This is the top half of a palm-sized quadcopter's body. It covers the electronics and traps four motors. Datum: craft centre, floor z = 0, nose toward -x; mm.

- Joint with lower shell: z 18, rising 8 degrees ahead of x -20. Half widths: 0 at x -34, 11.9 at -19, 17 at 7, 11.7 at 35. Arms 6.8 wide.
- Motors: 7 mm cans at (±38, ±38), tops z 28.2, 2.5 mm bush above; they need air. Propeller hubs start at z 29.6.
- Four 1.4 mm tapping screws from below, on the diagonals 34 from centre, tips z 20.8.
- Wiring: z 27.3 within y ±9; sockets z 25.3 at x 11.6, y ±12.3.
- Tail: charge socket 5.9 wide, top z 21; 0.5 mm aerial at x 30.5.
- Guard collars, inner radius 5.6 round each motor, tops z 18, snap underneath; guard blocks start 4.85 outboard.
- 43 g craft falls 1.5 m.
- Metallic red; 200,000 yearly.

Everything inside has to open downward, so that one straight pull frees the moulding. ABS suits this: it takes paint and knocks, and injection moulding suits 200,000 a year. The walls are 0.9 mm to save weight, under a domed back that clears the wiring.

Each motor gets a crown with a 7.14 mm bore, which keeps the can upright, and a roof 0.15 mm above it. The crown ends at z 29.25, just under the propeller hub. Its four cooling slots widen upward by 3 degrees a side, so mould steel closes on steel without slides.

Below the crown a skirt flares to 5.95 mm radius. Its centre is set 0.55 mm toward the body, so the guard's collar is caught by nearly 0.6 mm at its tips and hardly at its root. The outboard side is cut flat for the guard's block.

A 3 mm boss in each arm ends at the joint and takes in 2.8 mm of the screw, its point included. A web ties it to both arm walls.

The part in CadQuery (millimetres):

```python
"""Upper shell."""

import math
import cadquery as cq

MOTOR_PITCH = 76  # between neighbouring rotors
ARM = MOTOR_PITCH / math.sqrt(2)  # centre to rotor
ARM_ANGLES = (225, 135, 45, 315)  # front left, front right, rear right, rear left
WALL, LOWER_WALL = 0.9, 1  # the lower shell bears the landings
DRAFT, BORE_DRAFT, SHUT_OFF = 1, 0.6, 3  # SHUT_OFF: where the mould's steel shuts on steel
INSIDE_R, CREASE = LOWER_WALL / 2, 30  # inside the shells, walls that turn by more than CREASE meet in this radius
SEAM = 18  # height of the joint between the shells
BROW_X, BROW_SLOPE, BROW_WIDTH = -20, 8, 26.4  # ahead of BROW_X the seam rises over the eyes
NOSE_POINTS = 5
RIM = [(-34, 0), (-33, 4.2), (-30, 7.8), (-25, 10.3), (-19, 11.9), (7, 17), (32.5, 13.5), (35, 11.7)]
FLANK_LEAN = 6
DOME = [(-37, 19, 12), (-28, 24.3, 13.5), (-19, 28.3, 14.5), (-10, 30.8, 16.5), (-1, 31.9, 19.5), (8, 32, 22), (17, 31.3, 21.5), (26, 30, 20), (32, 28.7, 19), (37, 26.5, 19)]  # x, crest, radius across
HEAD_SHIELDS = [(-24.2, 8.5, 9.2, 0.5), (-26, 5.8, 5.8, 0.9)]  # x, half length, half width, height over the dome
STEP = [(-7.5, 16), (-4.3, 12.2), (7, 14.6), (38, 10.6), (38, 20), (-7.5, 20)]  # set-back along each shoulder, in plan
STEP_LEDGE = [(-9, 23.5), (9, 24.3), (39, 21.8)]  # its floor, from the side
STEP_LEAN = 15
STEP_INSIDE = [*STEP[:3], (38, 10.2), *STEP[4:]]  # it runs out clear of the tail's rounded corner
AERIAL_X, AERIAL_HOLE, AERIAL_Z = 30.5, 1.2, 28.6
BELLY = 10.5
FLOOR = BELLY + LOWER_WALL
ARM_TOP = [(3.4, SEAM), (2.6, 21.2), (1, 22.5)]
ARM_ROOT, ARM_EDGE = 11, 0.8
ARM_BLEND = [(11, 0.95), (7, 1.1), (4, 1.4)]  # the cover widens into the skirt: distance from the pod's axis, share of its width
CHANNEL_END = 4.7  # from the pod's axis
MOTOR_D = 7
MOTOR_L = 20
MOTOR_SEAT = 8.2
MOTOR_TOP = MOTOR_SEAT + MOTOR_L
SKIRT_SHIFT = -0.55  # toward the body: the guard's collar is caught by 0.6 at its tips and not at its root
SKIRT = [(SKIRT_SHIFT, 5.95, SEAM), (SKIRT_SHIFT, 5.93, 18.7), (0, 5, 21.8)]  # centre, radius, height
CROWN_BORE, CROWN_MOUTH = MOTOR_D / 2 + 0.07, 3.8  # radii; it slides over the can and keeps it upright
CROWN_ROOF = MOTOR_TOP + 0.15  # traps the can
CROWN_R = CROWN_BORE + WALL  # a full wall round the motor
CROWN_TOP, CROWN_HOLE = CROWN_ROOF + WALL, 4
CROWN_SLOT = (1.65, 3.45, 22.9)  # width and distance from the axis at the lower end, and that height; it widens by SHUT_OFF
POD_FLAT = 4.7  # the outer side of each pod, behind the guard's block
RING_Z = 36.6
BLOCK_WIDTH = 7.4
BLOCK_TOP = 22.5
PILOT = 1.1
BOSS_D = 3
ARM_SCREW_AT = 34
CELL_T = 8
PAD_T = 2
PAD_SQUEEZE = 0.5
BOARD_Z = FLOOR + CELL_T + PAD_T - PAD_SQUEEZE
CHARGE_PLUG_WIDTH = 5.9  # JST PH size, for the plug of the USB charging lead
CHARGE_MOUTH, CHARGE_PLAY = 34.3, 0.15  # flush with the tail, and held between its lens and the upper shell


def tan(degrees):
    return math.tan(math.radians(degrees))


def round_centre(distance):
    """Places at a distance from the centre, one on each arm; x points away from the body."""
    return [cq.Location((0, 0, 0), (0, 0, 1), angle) * cq.Location((distance, 0, 0)) for angle in ARM_ANGLES]


PODS = round_centre(ARM)


def both_sides(half):
    """A half section (across, up), followed by its mirror image."""
    return [*half, *((-a, b) for a, b in reversed(half))]


def shifted(points, amount):
    """The corners of a closed outline, with its edges moved by amount to their right."""
    ring = [cq.Vector(x, y, 0) for x, y in points]
    moved = []
    for before, here, after in zip(ring[-1:] + ring, ring, ring[1:] + ring[:1]):
        a, b = (edge.normalized().cross(cq.Vector(0, 0, 1)) for edge in (here - before, after - here))
        corner = here + (a + b) * (amount / (1 + a.dot(b)))
        moved.append((corner.x, corner.y))
    return moved


def loft(wires, ruled=False):
    return cq.Workplane(obj=cq.Solid.makeLoft(wires, ruled))


def level(points, z):
    """A closed polygon at height z."""
    return cq.Wire.makePolygon([cq.Vector(x, y, z) for x, y in points], close=True)


def turned(points):
    """A solid of revolution about z through points (radius, height)."""
    return cq.Workplane("XZ").polyline(points).close().revolve(360, (0, 0, 0), (0, 1, 0))


def post(diameter, start, end, draft=DRAFT):
    """A round boss or core pin that has its diameter at the free end and grows toward start."""
    return turned([(0, start), (diameter / 2 + abs(end - start) * tan(draft), start), (diameter / 2, end), (0, end)])


def corners(solid):
    """The edges at which a solid's faces turn outward by more than CREASE."""
    found = []
    for edge in solid.Edges():
        middle = edge.positionAt(0.5)
        first, *_, last = [face.normalAt(middle) for face in solid.Faces() if any(edge.isSame(e) for e in face.Edges())]
        if math.degrees(first.getAngle(last)) > CREASE and not solid.isInside(middle + (first - last) * 0.05):
            found.append(edge)
    return found


def below_seam(reach=70):
    """All that lies under the joint between the shells."""
    nose = RIM[0][0] - 4
    lift = (BROW_X - nose) * tan(BROW_SLOPE)
    brow = [(BROW_X, 0, SEAM), (nose, lift, SEAM + lift), (nose - 2, 0, SEAM)]
    sides = [
        cq.Wire.makePolygon([cq.Vector(x, side * (BROW_WIDTH / 2 - rise * tan(SHUT_OFF)), z) for x, rise, z in brow], close=True)
        for side in (-1, 1)
    ]
    return cq.Workplane().box(2 * reach, 2 * reach, 2 * SEAM).union(loft(sides, ruled=True))


def plan(half, z, inset=0):
    """The body's outline at height z: a round nose, then straight facets."""
    ring = half + [(x, -y) for x, y in half[:0:-1]]
    points = [cq.Vector(x, y, z) for x, y in shifted(ring, inset)]
    nose = points[1 - NOSE_POINTS:] + points[:NOSE_POINTS]
    facets = points[NOSE_POINTS - 1:2 - NOSE_POINTS]
    return cq.Wire.assembleEdges([
        cq.Edge.makeSpline(nose, parameters=[float(i) for i in range(len(nose))]),
        *(cq.Edge.makeLine(a, b) for a, b in zip(facets, facets[1:])),
    ])


def flanks(wall=0):
    """The canopy's upright sides."""
    return loft([plan(RIM, z, wall + (z - SEAM) * tan(FLANK_LEAN)) for z in (SEAM - 2, RING_Z)], ruled=True)


def dome(drop=0):
    """The canopy's back: circular across, flowing from nose to tail."""
    sections = []
    for x, crest, radius in DOME:
        r, centre = radius - drop, crest - radius
        y, z = r * math.sin(math.radians(72)), centre + r * math.cos(math.radians(72))
        section = (
            cq.Workplane("YZ", origin=(x, 0, 0))
            .moveTo(-y, z)
            .threePointArc((0, centre + r), (y, z))
            .lineTo(y, 0)
            .lineTo(-y, 0)
            .close()
        )
        sections.append(section.val())
    return loft(sections)


def shoulder_step(wall=0):
    """What the set-back takes off the right shoulder."""
    low = min(z for _, z in STEP_LEDGE) - 2
    outline = STEP_INSIDE if wall else STEP
    step = loft(
        [level(shifted(outline, wall + (z - STEP_LEDGE[1][1]) * tan(STEP_LEAN)), z) for z in (low, low + 11)],
        ruled=True,
    )
    start, middle, end = [(x, z - wall) for x, z in STEP_LEDGE]
    above_ledge = (
        cq.Workplane("XZ")
        .moveTo(*start)
        .threePointArc(middle, end)
        .lineTo(end[0], RING_Z)
        .lineTo(start[0], RING_Z)
        .close()
        .extrude(30, both=True)
    )
    return step.intersect(above_ledge)


def head_shield(x, half_length, half_width, height):
    """An oval plate on the head that follows the dome."""
    return (
        cq.Workplane(origin=(x, 0, SEAM))
        .ellipse(half_length + 0.4, half_width + 0.4, rotation_angle=180)
        .workplane(offset=RING_Z - SEAM)
        .ellipse(half_length - 0.8, half_width - 0.8, rotation_angle=180)
        .loft(ruled=True)
        .intersect(dome(-height))
    )


def canopy(wall=0):
    step = shoulder_step(wall)
    return flanks(wall).intersect(dome(wall * 1.1)).cut(step).cut(step.mirror("XZ"))


def arm(wall=0):
    """One half of an arm, from the pod's axis to the body; its section runs on past the seam."""
    (y0, z0), (y1, z1) = ARM_TOP[:2]
    past = 2.5 / abs(z1 - z0)
    points = shifted(both_sides([(y0 + (y0 - y1) * past, z0 + (z0 - z1) * past), *ARM_TOP[1:]]), -wall)
    section = cq.Sketch().polygon([*points, points[0]]).vertices().fillet(INSIDE_R if wall else ARM_EDGE)
    beam = cq.Workplane("YZ").placeSketch(section).extrude(-(ARM - ARM_ROOT))
    if wall:
        end = cq.Plane(origin=(-CHANNEL_END, 0, SEAM), xDir=(0, 1, 0), normal=(-1, 0, -tan(2)))
        beam = beam.cut(cq.Workplane(end).rect(40, 40).extrude(-20))
    return beam


def crown_slot():
    """One of the four slots round a pod, closed at its lower end and open the way the steel leaves."""
    width, inner, end = CROWN_SLOT
    top = CROWN_TOP + 1
    sections = []
    for z, g in ((end, 0), (top, (top - end) * tan(SHUT_OFF))):
        near, far, side = inner - g, inner + 5 + g, width / 2 + g
        sections.append(level([(near, -side), (far, -side), (far, side), (near, side)], z))
    return loft(sections, ruled=True)


def charge_notch():
    """The upper half of the charge socket's window in the tail, open downward to the seam."""
    top, bottom = BOARD_Z + CHARGE_PLAY, SEAM - 1
    half = CHARGE_PLUG_WIDTH / 2 + CHARGE_PLAY
    return (
        cq.Workplane("YZ", origin=(CHARGE_MOUTH - 2, 0, 0))
        .polyline(both_sides([(half + (top - bottom) * tan(SHUT_OFF), bottom), (half, top)]))
        .close()
        .extrude(4)
    )


def beside_pod(bottom):
    """The space outside a pod's flat that the guard's block slides down."""
    return (
        cq.Workplane(origin=(POD_FLAT + 4, 0, bottom))
        .rect(8, BLOCK_WIDTH + 2)
        .extrude(BLOCK_TOP + 1 - bottom, taper=-DRAFT)
    )


def arm_blend():
    """The cover's flanks sweep out into the skirt."""
    (y0, z0), (y1, z1) = ARM_TOP[:2]
    flank = [(y0 + (y0 - y1) / (z1 - z0), z0 - 1), (y1, z1), (ARM_TOP[2][0], z1 + 0.6)]
    return loft([
        cq.Wire.makePolygon([cq.Vector(-x, y * share, z) for y, z in both_sides(flank)], close=True)
        for x, share in ARM_BLEND
    ])


def upper_pod():
    """Skirt and slotted crown, with the arm's cover."""
    skirt = [cq.Wire.makeCircle(radius, cq.Vector(centre, 0, z), cq.Vector(0, 0, 1)) for centre, radius, z in SKIRT]
    pod = (
        loft(skirt, ruled=True)
        .union(post(2 * CROWN_R, SKIRT[-1][-1], CROWN_TOP, BORE_DRAFT))
        .edges(">Z")
        .fillet(0.5)
        .union(arm())
        .union(arm_blend())
        .cut(beside_pod(SEAM - 1))
    )
    slot = crown_slot()
    for angle in (0, 90, 180, 270):
        pod = pod.cut(slot.rotate((0, 0, 0), (0, 0, 1), angle))
    return pod


def upper_skin():
    skin = canopy()
    for shield in HEAD_SHIELDS:
        skin = skin.union(head_shield(*shield))
    pod = upper_pod().val()
    for place in PODS:
        skin = skin.union(pod.moved(place))
    return skin


def upper_room():
    """The hollows of the upper shell, all open downward."""
    bore_r = CROWN_BORE + (CROWN_ROOF - SEAM - 1) * tan(BORE_DRAFT)
    room = canopy(WALL)
    edges = [edge for edge in corners(room.solids().val()) if edge.positionAt(0.5).z > SEAM]
    room = room.newObject(edges).fillet(INSIDE_R)
    channel = arm(WALL).val()
    bore = turned([(0, SEAM - 1), (CROWN_MOUTH, SEAM - 1), (CROWN_MOUTH, SEAM), (bore_r, SEAM + 1), (CROWN_BORE, CROWN_ROOF),
                   (CROWN_HOLE / 2 + 0.05, CROWN_ROOF), (CROWN_HOLE / 2, CROWN_TOP + 0.5), (0, CROWN_TOP + 0.5)]).val()
    for place in PODS:
        room = room.union(channel.moved(place)).union(bore.moved(place))
    aerial = post(AERIAL_HOLE, AERIAL_Z - 2, AERIAL_Z + 1, SHUT_OFF).translate((AERIAL_X, 0, 0))
    return room.union(charge_notch()).union(aerial)


def upper_boss():
    """The screw boss in an arm, tied to both walls; it ends at the seam, above the leads."""
    end, roof = SEAM, ARM_TOP[-1][1] - WALL
    return (
        cq.Workplane(origin=(0, 0, SEAM + 1))
        .rect(1.6, 2 * ARM_TOP[0][0])
        .extrude(roof - SEAM, taper=-DRAFT)
        .union(post(BOSS_D, roof + 1, end))
        .intersect(arm(WALL / 2).translate((ARM - ARM_SCREW_AT, 0, 0)))
        .cut(post(PILOT - 0.05, end - 1, roof - 0.2, BORE_DRAFT))
        .cut(cq.Workplane(obj=cq.Solid.makeCone(PILOT / 2 + 0.15, PILOT / 2, 0.2, cq.Vector(0, 0, end))))
    )


shell = upper_skin().cut(upper_room()).cut(below_seam())
boss = upper_boss().val()
for place in round_centre(ARM_SCREW_AT):
    shell = shell.union(boss.moved(place))

result = shell
```
